- Holds a wire bundle on the centre line of a robot joint, just above the joint's circuit board. The wires twist below this point, and must not pull on their plugs.
- Datum: joint axis, and the board's top face.
- Bundle: 6.2 mm across in two of the three joints and 4.8 mm in the third, rising along the axis through a 22 mm hole in the board. It is to be held about 20 mm above the board by a cable tie.
- Nearest fixing: an M3 stud with a hexagon post, 5.5 mm across flats, 47.4 mm from the axis. The post can clamp 1 mm against the board.
- Sockets stand beside the line from post to axis, the nearest with its centre 11 mm off it.
- Free height over the board: 40 mm.
- Pull from the wires: up to 5 N sideways.
- Three to an arm, 1,500 a year.

The fixing is 47 mm from where the bundle must be held, so the piece is an arm with an upright tongue: one strip of 1 mm 5052-H32, laser cut and bent once. That alloy takes the 1 mm inside radius without cracking.

The foot is 47.9 mm long, with a 3.4 mm hole 43.4 mm from the tongue's back. The tongue then stands 4 mm from the axis, and the 6.2 mm bundle tied against it runs within 1.5 mm of the centre line, the 4.8 mm one within 2 mm.

The strip is 8 mm wide, which keeps it 7 mm from the nearest socket's centre. The tongue is 26 mm high, so the tie at 20 mm has metal above it.

A 5 N pull gives 5 × 20 / (8 × 1² / 6) = 75 MPa at the bend, well under the alloy's yield of about 190 MPa.

CAD program (CadQuery, mm):

```python
"""Long cable bracket. Reaches from a hexagon post to the axis, where the harness is tied to its tongue.

The joint axis stands at x = -4, y = 0, and the board's top face is z = 0.
"""

import math
import cadquery as cq

CLEARANCE = {2.5: 2.9, 3: 3.4, 4: 4.5, 5: 5.5, 6: 6.6, 8: 9}


class CABLE_BRACKET:
    sheet, wide, high, short = 1, 8, 26, 4


class LARGE:
    posts = [(29, 37.5), (-30, 52)]


def bent_angle(sheet, foot, high, wide):
    """A strip bent square at a radius of one thickness: its foot runs along +x, its back stands on x = 0."""
    return (
        cq.Workplane("XZ")
        .moveTo(foot, 0)
        .lineTo(foot, sheet)
        .lineTo(2 * sheet, sheet)
        .tangentArcPoint((sheet, 2 * sheet), relative=False)
        .lineTo(sheet, high)
        .lineTo(0, high)
        .lineTo(0, 2 * sheet)
        .tangentArcPoint((2 * sheet, 0), relative=False)
        .close()
        .extrude(wide / 2, both=True)
    )


def cable_bracket_reach(s):
    return math.hypot(*s.posts[0]) - CABLE_BRACKET.short


s = LARGE

b, reach = CABLE_BRACKET, cable_bracket_reach(s)
bracket = bent_angle(b.sheet, reach + 4.5, b.high, b.wide).cut(
    cq.Workplane("XY").center(reach, 0).circle(CLEARANCE[3] / 2).extrude(b.sheet)
)

result = bracket
```
